Each fuse bay of our indoor 690 V switch needs a front shield. Users must see the fuse and probe both ends without touching live metal, and swing the shield down to change the fuse. Make 80,000 a year.

Depth from the back plate, height from the fuse's centre, in mm:

- Bay: rim at depth 105. It is 36 wide up to height 41, then 25.4 up to 57 below, 59 above; pitch 36. Its lower front corner is rounded to a radius of 3.5, so that the shield's rim can swing past.
- Hinge: 4.5 mm pivots at depth 97, 52.5 below centre, on side faces 25.4 apart. They stick out 2.1 and have flats 2.8 apart, parallel to the depth.
- Catch: the bay's roof, underside at height 54.5, has a recess behind depth 102.6.
- Lock: a bolt at depth 99.4 to 102.9, 6 to 14 left of centre, drops from height 35 to 32 at ON.
- Probe points: 24 above and below.
- Fuse: size NH00, its blades seated at depth 80, between clips 56.5 apart inside.
- Cabinet door: depth 150.

One finger opens it 118°.

The fuse must be visible and the part must flex, so it is clear PC V0, injection-moulded with 2 mm walls. The shell is 35.6 mm wide, which leaves 0.4 mm between neighbours.

Two windows of 9 x 6.5 mm admit a probe but not a 12 mm test finger.

The ears have 2.4 mm entry slots. Held out level, the cover snaps over the pivots' 2.8 mm flats; at other angles the pivots are wider still, so it stays on.

The latch is a tongue 14 mm wide and 2.4 mm thick. Its barb must bend down 1.1 mm to pass the roof. From root to barb is 26.7 mm, so the strain is 1.5 x 2.4 x 1.1 / 26.7² = 0.6 %. Ramps of 25° for closing and 62° for opening let a push or a pull work it.

A hook on the left rises to height 33.9 mm, so the lowered bolt catches it by 1.9 mm.

The part in CadQuery (millimetres):

```python
"""Cover. X is to the right, Y is the height from the fuse's centre and Z the depth from the back plate;
PIVOT_X, BOLT_X and BARB_X are depths too."""

import cadquery as cq
from math import radians, tan

PITCH = 36
WALL, DRAFT, COVE = 2.5, 1, 1
SIDE, NECK = PITCH / 2, 12.7  # half widths of a pole at its middle and at its ends
FRONT = 105
SHOULDER = 41
ROOF = 57
BOLT_X = 99.4
HASP_Y, HASP_T, HASP_Z, HASP_W, HASP_TIP, HASP_BARB = 28.3, 2.4, 7, 4, 95.8, 3.2
COVER_RIM, COVER_FACE, COVER_WALL = FRONT + 0.3, 130.5, 2
COVER_W, COVER_END_W, COVER_END = PITCH - 0.4, 26.4, 58.5
PIVOT_X = 97
PIVOT_Y = 52.5
PIVOT_D = 4.5
EAR_R, EAR_T, EAR_TO, EAR_SLOT = 5.2, 1.8, 117, 2.4  # the slot snaps over the pivot's flats
LATCH_W, LATCH_T, LATCH_Y, LATCH_TIP = 14, 2.4, ROOF - WALL - 0.3, 99
BARB_X, BARB, LEAD_IN, LET_GO = 102.4, 1.1, 25, 62
BARB_CREST = BARB_X - BARB / tan(radians(LET_GO))
PROBE_Y, PROBE_W, PROBE_H = 24, 9, 6.5  # windows over the fuse's lugs


def span(z, x0, x1, y0, y1):
    """A rectangle between four sizes, at depth z."""
    return cq.Workplane("XY", origin=((x0 + x1) / 2, (y0 + y1) / 2, z)).rect(x1 - x0, y1 - y0)


def flare(z, amount, x0, x1, y0, y1, lean=DRAFT):
    """A block that widens toward the front from a rectangle at depth z: a rib seen from its crest, a pocket from its floor."""
    grow = amount * tan(radians(lean))
    return span(z + amount, x0 - grow, x1 + grow, y0 - grow, y1 + grow).extrude(-amount, taper=lean)


def cover_outline(inset, corner):
    x, y = COVER_W / 2 - inset, SHOULDER - inset
    end_x, end_y = COVER_END_W / 2 - inset, COVER_END - inset
    points = [
        (end_x, -end_y), (end_x, -y), (x, -y), (x, y), (end_x, y), (end_x, end_y),
        (-end_x, end_y), (-end_x, y), (-x, y), (-x, -y), (-end_x, -y), (-end_x, -end_y),
        (end_x, -end_y),
    ]
    return cq.Sketch().polygon(points).vertices().fillet(corner)


def cover_room():
    return (
        cq.Workplane("XY", origin=(0, 0, COVER_RIM))
        .placeSketch(cover_outline(COVER_WALL, COVE + 0.6))
        .extrude(COVER_FACE - COVER_WALL - COVER_RIM, taper=DRAFT)
        .faces(">Z").edges().fillet(COVE)
    )


def latch_window():
    """The passage over the latch, from the front to the crest of its barb."""
    return flare(BARB_CREST, COVER_FACE - BARB_CREST + 1,
                 -LATCH_W / 2 - 0.4, LATCH_W / 2 + 0.4, LATCH_Y, COVER_END - COVER_WALL + 0.1, 0.6)


def ear_slots():
    return (
        cq.Workplane("YZ", origin=(0, -PIVOT_Y, PIVOT_X))
        .circle(PIVOT_D / 2 + 0.15).extrude(SIDE, both=True)
        .moveTo(-EAR_R, 0).rect(2 * EAR_R, EAR_SLOT).extrude(SIDE, both=True)
        .polyline([(-2 * EAR_R, -EAR_SLOT), (0, 0), (-2 * EAR_R, EAR_SLOT)]).close()  # no wider than the slot within the ear, so no lead-in: the pivot's round end spreads the slot
        .extrude(SIDE, both=True)
    )


def hasp_notch():
    """Room for the lock lever's bolt, between the cover's rim and the barb of its hasp."""
    grow = SIDE * tan(radians(DRAFT))
    low, high = BOLT_X - 0.4, COVER_RIM + 1
    return (
        cq.Workplane("YZ", origin=(0.2 - HASP_Z - SIDE, HASP_Y + HASP_T + HASP_BARB, (low + high) / 2))
        .rect(2 * (HASP_BARB + grow), high - low + 2 * grow)
        .extrude(SIDE, taper=DRAFT)
    )


roof = ROOF - WALL

ear_x = NECK + 0.2 + EAR_T / 2
ears = (
    cq.Workplane("XY", origin=(0, 0, COVER_RIM))
    .pushPoints([(ear_x, -PIVOT_Y), (-ear_x, -PIVOT_Y)])
    .rect(EAR_T, 2 * EAR_R)
    .extrude(PIVOT_X - EAR_R - COVER_RIM, taper=0.6)
    .faces("<Z").edges("|X").chamfer(2.5)
    .cut(ear_slots())
)
ear_roots = (  # their roots lie on the side walls
    cq.Workplane("XY", origin=(0, -PIVOT_Y, COVER_RIM))
    .rect(2 * (NECK + 0.2 + EAR_T), 2 * EAR_R)
    .extrude(EAR_TO - COVER_RIM, taper=DRAFT)
)
ears = ears.union(ear_roots)

# a shelf on the left wall carries the hasp
shelf_h = COVER_FACE - COVER_RIM - 1
shelf = flare(COVER_RIM, shelf_h, 1 - COVER_W / 2, -HASP_Z, HASP_Y, HASP_Y + HASP_T, 0.5).union(
    flare(COVER_RIM, shelf_h, -HASP_Z - HASP_T, -HASP_Z, HASP_Y, HASP_Y + HASP_T + HASP_BARB, 0.5)
)
hasp = (
    span(COVER_RIM, -HASP_Z - HASP_W, -HASP_Z, HASP_Y, HASP_Y + HASP_T)
    .extrude(HASP_TIP - COVER_RIM, taper=0.5)
    .union(
        span(COVER_RIM, -HASP_Z - HASP_T, -HASP_Z, HASP_Y, HASP_Y + HASP_T + HASP_BARB)
        .extrude(HASP_TIP - COVER_RIM, taper=0.5)
    )
    .cut(hasp_notch())
    .union(shelf)
)

cover = (
    cq.Workplane("XY", origin=(0, 0, COVER_RIM))
    .placeSketch(cover_outline(0, 0.8))
    .extrude(COVER_FACE - COVER_RIM, taper=DRAFT)
    .faces(">Z").edges().chamfer(0.3)
)
for rise, reach in ((0.8, 6), (0.4, 13)):  # steps on the top
    cover = cover.union(
        span(COVER_RIM, 1 - COVER_END_W / 2, COVER_END_W / 2 - 1, COVER_END - 1, COVER_END + rise)
        .extrude(reach, taper=DRAFT)
    )
finger_ribs = (
    cq.Workplane("XY", origin=(0, 0, COVER_FACE - 0.5))
    .pushPoints([(0, 39), (0, 33.3)])
    .rect(COVER_W - 1.6, 2.4)
    .extrude(2, taper=10)
)
cover = cover.union(finger_ribs).union(ears).cut(cover_room()).union(hasp)

# the shelf's roots on the left wall
wall_x = COVER_WALL - COVER_W / 2
cover = cover.edges(
    cq.selectors.BoxSelector(
        (wall_x - 1, HASP_Y - 1, COVER_RIM + 5),
        (wall_x + 1, HASP_Y + HASP_T + 1, COVER_FACE - 5),
    )
).fillet(0.8)

latch = (
    span(COVER_FACE - COVER_WALL, -LATCH_W / 2, LATCH_W / 2, LATCH_Y - LATCH_T - 0.3, LATCH_Y + 0.4)
    .extrude(LATCH_TIP + COVER_WALL - COVER_FACE, taper=0.6)
)
barb = (  # with a ramp each way: a pull on the finger ribs opens the cover
    cq.Workplane("YZ")
    .polyline([
        (roof - BARB, LATCH_TIP),
        (roof, LATCH_TIP),
        (roof + BARB, LATCH_TIP + BARB / tan(radians(LEAD_IN))),
        (roof + BARB, BARB_CREST),
        (roof - BARB, 2 * BARB_X - BARB_CREST),
    ])
    .close()
    .extrude(LATCH_W / 2 - 1, both=True)
)
probe_windows = (
    cq.Workplane("XY", origin=(0, 0, COVER_FACE))
    .pushPoints([(0, PROBE_Y), (0, -PROBE_Y)])
    .box(PROBE_W, PROBE_H, 3 * COVER_WALL)
)
cover = cover.union(latch).cut(latch_window()).union(barb).cut(probe_windows)

result = cover
```
